This is the left half of a street robot's front bumper; it takes a 100 N push and holds the distance sensors. Measured in mm left (x, as seen from in front of the robot) and ahead (y) of the robot's centre and up from the ground (z), it meets the right half at x 0, whose 20 × 9 × 4.5 tongue crosses the seam at y 433, z 278; the side skirt at y 189, outer face x 342, with a screw at y 180, z 126; the deck's top at z 334, with screw holes at (110, 396) and (312, 197); a 12 mm steady post at (60, 402), tapped M4 crosswise at z 278; and a sill whose underside is at z 362 in the middle. Sensors of 53 × 27 × 18 sit at x 0 and 230, z 331, a scanner with a 72 mm head at (0, 388) looks out level at z 293, the wheel sweeps a 310 mm circle about y 275, z 155, and 20 are needed a year outdoors.

Sensor pockets, screw bosses and a curved skin in one piece would need a costly mould for 20 a year, so I print it in PA12 and paint it. The skin is 3 mm, but only 2.2 mm where the front slopes back under the sill.

The scanner looks through a slit, 13 mm high and 160 mm long in this half. That leaves a strip only 16.5 mm high below it. As a bare 3 mm strip across the whole bumper's 320 mm slit, 100 N would give 100 × 320 / 8 / 25 = 160 MPa, far beyond nylon. So the strip becomes a channel running back to y 404, and a saddle round the steady post takes the push into the chassis. That post runs on up past the slit, and hides from the scanner all between 71° and 82° off straight ahead: beyond about x 150 a slit would show it nothing, so it ends at x 160.

Printed PA12 can be 0.3 mm out. The right half's tongue and its recess are both printed, and can be 0.6 mm out together: with 0.1 mm of play they might need filing, so the recess has 0.7 mm all round. Sensors and post each meet only one printed face, and have 0.4 mm in pockets and saddle. All three, the tongue and the seam's faces are kept free of paint, and a thick two-part epoxy fills the seam and the gaps round tongue and sensors while the two skins are held flush. The saddle's M4 screw has a 5.3 mm hole, so that the post takes a push before the screw does. It is run in with thread locker only until its head touches, as pulled tight it would bend the saddle. Until the saddle rests on the post, the beam bears the 100 N alone: at the seam its front edges press together, and the tongue, about 11 mm behind them, is pulled with 100 × 320 / 8 / 11 = 364 N. That is 364 / 40 = 9 MPa in the tongue, and 364 / 540 = 0.7 MPa in the glue round it. I ask the right half's designer to end the slit at the same distance, and to leave the same 0.4 mm round the middle sensor and that half's own post.

The front ends at z 270 to leave the wheel free. The front hangs about 50 mm ahead of its screw at (110, 396), so the boss there is a channel with a heel on the deck. A tongue behind the side skirt takes that skirt's screw.

CAD program (FreeCAD, mm):

```python
"""Front bumper left, as seen from in front of the robot. Here x and y run the other way than in the brief: this half lies at minus x, and ahead is minus y."""

import math
import FreeCAD as App
import Part
from FreeCAD import Vector

CLEAR = {2.5: 2.9, 3: 3.4, 4: 4.5, 5: 5.5, 6: 6.6}
PILOT = {2.2: 1.8, 2.9: 2.3, 3.5: 2.8}
WALL = 3
BOW = 1400
SKIRT = [(110, 342, -425, 425, 120), (270, 342, -444, 444, 120), (309, 342, -450, 450, 120), (355, 342, -450, 450, 120), (405, 327, -375, 375, 105)]
SKIRT_SEAM = 189  # y where bumpers and side skirts meet
ARCH = [(-470, 100), (-312, 100), (-368, 270), (-470, 270)]  # y, z of the wheel arch
ARCH_RETURN = 8  # the flange down its edge
SLIT_W, SLIT_H, SLIT_Z = 320, 13, 293  # beyond its ends the steady posts hide the view
BEAM_Z, BEAM_BACK, BEAM_OPEN, BEAM_BAY, SADDLE_CHEEK, BEAM_TONGUE = (ARCH[2][1], SLIT_Z - SLIT_H / 2), -404, 215, 80, 4, (20, 4.5, 9)  # the channel behind the strip under the slit
SONAR_X, SONAR_Z, SONAR_W, SONAR_H, SONAR_DEEP = (-230, 0, 230), 331, 53, 27, 18
BUMPER_LUGS = [(110, -396), (312, -197)]
SKIRT_TIE = (180, 126)
BODY = [(405, 327, -420, 375, 105), (1030, 253, -420, 297, 105)]
BODY_LOW, BODY_TOP = BODY[0][0], BODY[1][0]
BODY_LEAN = math.atan((BODY[0][1] - BODY[1][1]) / (BODY_TOP - BODY_LOW))
RECESS_FLOOR = 374
RECESS_TOP = 1095
RECESS_CORNER = 45
RECESS_DISH = 6000
FLOOR_DRAFT, SIDE_DRAFT = math.tan(math.radians(1)), math.tan(math.radians(3))
RIM_LINE = [(0, -440, 374), (90, -437, 375), (170, -428, 376), (235, -414, 379), (276, -391, 381), (303, -358, 396), (312, -331, 426), (307, -314, 475), (298, -302, 550), (269, -268, 795), (239, -234, 1040)]
RIM_W = 12
PLAY, TONGUE_PLAY = 0.4, 0.7  # round sensors and post, and round the other half's tongue: each printed face can be 0.3 out
FILM = 0.05
SILL_PLAY, LIP_RETURN = 0.6, 9  # the front bumper's lip lies so far under the sill, and runs so far back
DECK_TOP = 334
LIDAR_Y = -388
GUARDS = [(60, -402), (-60, -402)]
GUARD_D = 12
X, Y, Z = Vector(1, 0, 0), Vector(0, 1, 0), Vector(0, 0, 1)


def block(x, y, z):
    """A box between pairs of limits."""
    return Part.makeBox(abs(x[1] - x[0]), abs(y[1] - y[0]), abs(z[1] - z[0]), Vector(min(x), min(y), min(z)))


def slot(centre, along, across, depth):
    """A slot with round ends; along runs from its centre to that of an end, across to its edge."""
    tip = along * (across.Length / along.Length)
    a, b = centre - along - across, centre + along - across
    c, d = centre + along + across, centre - along + across
    outline = [
        Part.LineSegment(a, b),
        Part.Arc(b, centre + along + tip, c),
        Part.LineSegment(c, d),
        Part.Arc(d, centre - along - tip, a),
    ]
    return Part.Face(Part.Wire([e.toShape() for e in outline])).extrude(depth)


def across_x(points):
    """A prism right across the robot, from y, z points."""
    corners = [Vector(-400, y, z) for y, z in points]
    return Part.Face(Part.makePolygon(corners + corners[:1])).extrude(X * 800)


def left(p):
    return Vector(-p.x, p.y, p.z)


def round_corner(centre, bow, start, end, radius):
    """Start, middle and end of the arc that leads from a bow into the straight right side from start to end."""
    run = (end - start).normalize()
    inward = (run * X.dot(run) - X).normalize()
    foot = start + inward * radius
    w = foot - centre
    t = -w.dot(run) - math.sqrt(w.dot(run) ** 2 - w.dot(w) + (bow - radius) ** 2)
    middle = foot + run * t
    on_bow = centre + (middle - centre) * (bow / (bow - radius))
    on_side = middle - inward * radius
    return on_bow, middle + (on_bow + on_side - middle * 2).normalize() * radius, on_side


def plan(z, half, front, rear, corner, inset=0.0):
    """A level outline with bowed ends, straight sides and round corners."""
    half, front, rear, bow = half - inset, front + inset, rear - inset, BOW - inset
    crown = bow - math.sqrt(bow ** 2 - half ** 2)
    ahead, behind = Vector(half, front + crown, z), Vector(half, rear - crown, z)
    a, b, c = round_corner(Vector(0, front + bow, z), bow, ahead, behind, corner - inset)
    f, e, d = round_corner(Vector(0, rear - bow, z), bow, behind, ahead, corner - inset)
    outline = [
        Part.Arc(left(a), Vector(0, front, z), a),
        Part.Arc(a, b, c),
        Part.LineSegment(c, d),
        Part.Arc(d, e, f),
        Part.Arc(f, Vector(0, rear, z), left(f)),
        Part.Arc(left(f), left(e), left(d)),
        Part.LineSegment(left(d), left(c)),
        Part.Arc(left(c), left(b), left(a)),
    ]
    return Part.Wire([edge.toShape() for edge in outline])


def stack(plans, insets=None):
    """The solid through plans, each set in by its inset."""
    return Part.makeLoft([plan(*p, i) for p, i in zip(plans, insets or [0] * len(plans))], True, True)


def side_x(z):
    return BODY[0][1] - (z - BODY_LOW) * math.tan(BODY_LEAN)


def rim_y(z):
    """The rim's straight run up the side."""
    (_, y0, z0), (_, y1, z1) = RIM_LINE[-3], RIM_LINE[-1]
    return y0 + (y1 - y0) * (z - z0) / (z1 - z0)


def recess_section(y, grow=0.0):
    """The opening above the sill, cut across y: dished floor, leaning sides. Its top corners, far above the bumper, are left sharp."""
    floor = RECESS_FLOOR + (y - RIM_LINE[0][1]) * FLOOR_DRAFT - grow
    top = RECESS_TOP - (y - RIM_LINE[0][1]) * FLOOR_DRAFT + grow
    low, high = (side_x(z) - RIM_W - (y - rim_y(z)) * SIDE_DRAFT + grow for z in (floor, top))
    rise = low ** 2 / (2 * RECESS_DISH)
    low -= rise * math.tan(BODY_LEAN)
    dish = (low ** 2 + rise ** 2) / (2 * rise)
    end = Vector(high, y, top)
    a, b, c = round_corner(Vector(0, y, floor + dish), dish, Vector(low, y, floor + rise), end, RECESS_CORNER + grow)
    outline = [
        Part.Arc(left(a), Vector(0, y, floor), a),
        Part.Arc(a, b, c),
        Part.LineSegment(c, end),
        Part.LineSegment(end, left(end)),
        Part.LineSegment(left(end), left(c)),
        Part.Arc(left(c), left(b), left(a)),
    ]
    return Part.Wire([edge.toShape() for edge in outline])


def closest(wire, point):
    """The point of the wire that is closest to point."""
    return wire.distToShape(Part.Vertex(point))[1][0][0]


def rim_stations(count=24):
    """Points on the right half of the opening's rim, which the sill follows, close together round the corner, each with the normal that points out of the opening."""
    points = [Vector(*p) for p in RIM_LINE]
    line, stations = Part.BSplineCurve(), []
    line.interpolate(Points=points, InitialTangent=X, FinalTangent=(points[-1] - points[-2]).normalize())
    length = line.length()
    for k in range(count + 1):
        t = 2 * k / count - 0.85
        share = (0.45 * (t + 0.85) + 0.25 * (t ** 3 + 0.85 ** 3)) / (0.9 + 0.25 * (1.15 ** 3 + 0.85 ** 3))
        near = line.value(line.parameterAtDistance(share * length, line.FirstParameter))
        inner = closest(recess_section(near.y), near)
        stations.append((inner, (closest(recess_section(near.y, WALL), inner) - inner).normalize()))
    return stations


def rim_band(corners):
    """A band along the right half of the rim, from (outward, rearward) corners."""
    sections = []
    for p, n in rim_stations():
        points = [p + n * out + Y * back for out, back in corners]
        sections.append(Part.makePolygon(points + points[:1]))
    return Part.makeLoft(sections, True, False, False, 8)


def skirt_skin():
    skin = stack(SKIRT).cut(stack(SKIRT, [WALL] * 3 + [WALL + 1, WALL + 2]))
    flange = across_x([(y + u, z) for u, edge in ((WALL, ARCH[1:3]), (-WALL, ARCH[2:0:-1])) for y, z in edge])
    flange = flange.common(stack(SKIRT, [1] * len(SKIRT)))
    flange = flange.cut(stack(SKIRT, [ARCH_RETURN] * len(SKIRT)))
    arch = across_x(ARCH)
    arch = arch.makeFillet(14, [e for e in arch.Edges if (e.CenterOfMass - Vector(0, *ARCH[2])).Length < 0.1])
    return skin.fuse(flange).cut(arch)


def lug(x, y, z, within):
    """A screw boss on level z, tied by a web and a rib to the wall of the solid within."""
    boss = Part.makeCylinder(6, 14, Vector(x, y, z))
    boss = boss.fuse(block((x, x + 70), (y - 6, y + 6), (z, z + 4)))
    boss = boss.fuse(block((x, x + 70), (y - 1.5, y + 1.5), (z, z + 12)))
    boss = boss.cut(Part.makeCylinder(PILOT[3.5] / 2, 12, Vector(x, y, z)))
    return boss.common(within)


def end_lug(x, y, within):
    """A bumper's end hangs beyond its screw: a channel carries it, and a heel on the deck holds the moment."""
    channel = block((x - 15, x + 15), (y - 70, y + 14), (DECK_TOP, DECK_TOP + 22))
    channel = channel.cut(block((x - 12, x + 12), (y - 70, y + 14), (DECK_TOP + 4, DECK_TOP + 22)))
    channel = channel.fuse(Part.makeCylinder(6, 14, Vector(x, y, DECK_TOP)))
    channel = channel.fuse(block((x - 13, x + 13), (y - 1.5, y + 1.5), (DECK_TOP, DECK_TOP + 14)))
    channel = channel.cut(Part.makeCylinder(PILOT[3.5] / 2, 12, Vector(x, y, DECK_TOP)))
    return channel.common(within)


def sonar_y(x):
    """Where a sonar's face lies: just behind the bumper's surface at its outer end."""
    return SKIRT[2][2] + 4 + (abs(x) + SONAR_W / 2) ** 2 / (2 * BOW)


BEAM_LEVEL, SKIRT_INSIDE = sum(BEAM_Z) / 2, SKIRT[0][1] - WALL


def bumper_beam(within):
    """Makes a channel of the strip under the slit. It is solid round the scanner and at its shallow ends, and a saddle on the steady post takes a blow into the chassis."""
    (x, y), (low, high), cheek, front = GUARDS[0], BEAM_Z, GUARD_D / 2 + SADDLE_CHEEK, SKIRT[2][2]
    beam = block((0, SKIRT[0][1]), (front, BEAM_BACK), BEAM_Z)
    beam = beam.cut(block((x + cheek, BEAM_OPEN), (front, BEAM_BACK), (low + WALL, high - WALL)))
    beam = beam.fuse(block((x - cheek, x + cheek), (front, y + GUARD_D / 2), BEAM_Z))
    beam = beam.cut(Part.makeCylinder(BEAM_BAY / 2, high - low, Vector(0, LIDAR_Y, low)))
    beam = beam.cut(slot(Vector(x, y + GUARD_D / 2, low), Y * (GUARD_D / 2), X * (GUARD_D / 2 + PLAY), Z * (high - low)))
    beam = beam.cut(Part.makeCylinder(CLEAR[4] / 2 + PLAY, cheek, Vector(x, y, BEAM_LEVEL), X))  # the post takes a push before the screw does
    return beam.common(within)


def lip_return(within):
    """Carries the bumper's sloping top on under the sill, so that it ends square."""
    low = RIM_W + SILL_PLAY + WALL
    return rim_band([(RIM_W - 1, -20), (low, -20), (low, LIP_RETURN), (RIM_W - 1, LIP_RETURN)]).common(within)


def beam_tongue(play=0.0):
    """Laps the seam between the beam's halves."""
    (length, width, height), back = BEAM_TONGUE, LIDAR_Y - BEAM_BAY / 2 - 2.5
    return block((-length - play, 0), (back - width - play, back + play), (BEAM_LEVEL - height / 2 - play, BEAM_LEVEL + height / 2 + play))


def bumper():
    """The right half of a bumper, drawn at the front."""
    inside = stack(SKIRT, [1] * len(SKIRT))
    half = skirt_skin()
    for x in SONAR_X[1:]:
        centre, along = Vector(x, sonar_y(x) + SONAR_DEEP, SONAR_Z), X * ((SONAR_W - SONAR_H) / 2)
        half = half.fuse(slot(centre, along, Z * (SONAR_H / 2 + 3), Y * -60).common(inside))
        half = half.cut(slot(centre, along, Z * (SONAR_H / 2 + PLAY), Y * -60))
    half = half.fuse(end_lug(*BUMPER_LUGS[0], inside))
    half = half.fuse(lug(*BUMPER_LUGS[1], DECK_TOP, inside))
    half = half.common(block((0, 400), (-500, -SKIRT_SEAM), (0, 500)))  # seam for the printer's room
    y, z = SKIRT_TIE  # a tongue behind the side skirt's lower corner
    half = half.fuse(block((SKIRT_INSIDE - 11, SKIRT_INSIDE - FILM), (-y - 25, 9 - y), (z - 8, z + 8)))
    half = half.fuse(block((SKIRT_INSIDE - 1, SKIRT_INSIDE + 1), (-y - 25, -SKIRT_SEAM), (z - 8, z + 8)))
    half = half.cut(Part.makeCylinder(PILOT[3.5] / 2, 30, Vector(SKIRT[0][1] - 15, -y, z), X))
    half = half.fuse(bumper_beam(inside))
    half = half.fuse(lip_return(inside))
    half = half.cut(slot(Vector(0, -360, SLIT_Z), X * ((SLIT_W - SLIT_H) / 2), Z * (SLIT_H / 2), Y * -100))
    recess = [recess_section(y, RIM_W + SILL_PLAY + grow) for y, grow in ((-460, 0), (-270, 2))]
    return half.cut(Part.makeLoft(recess, True, True))


half = bumper().mirror(Vector(0, 0, 0), X)
half = half.cut(beam_tongue(TONGUE_PLAY))

result = half.removeSplitter()
Part.show(result)
```
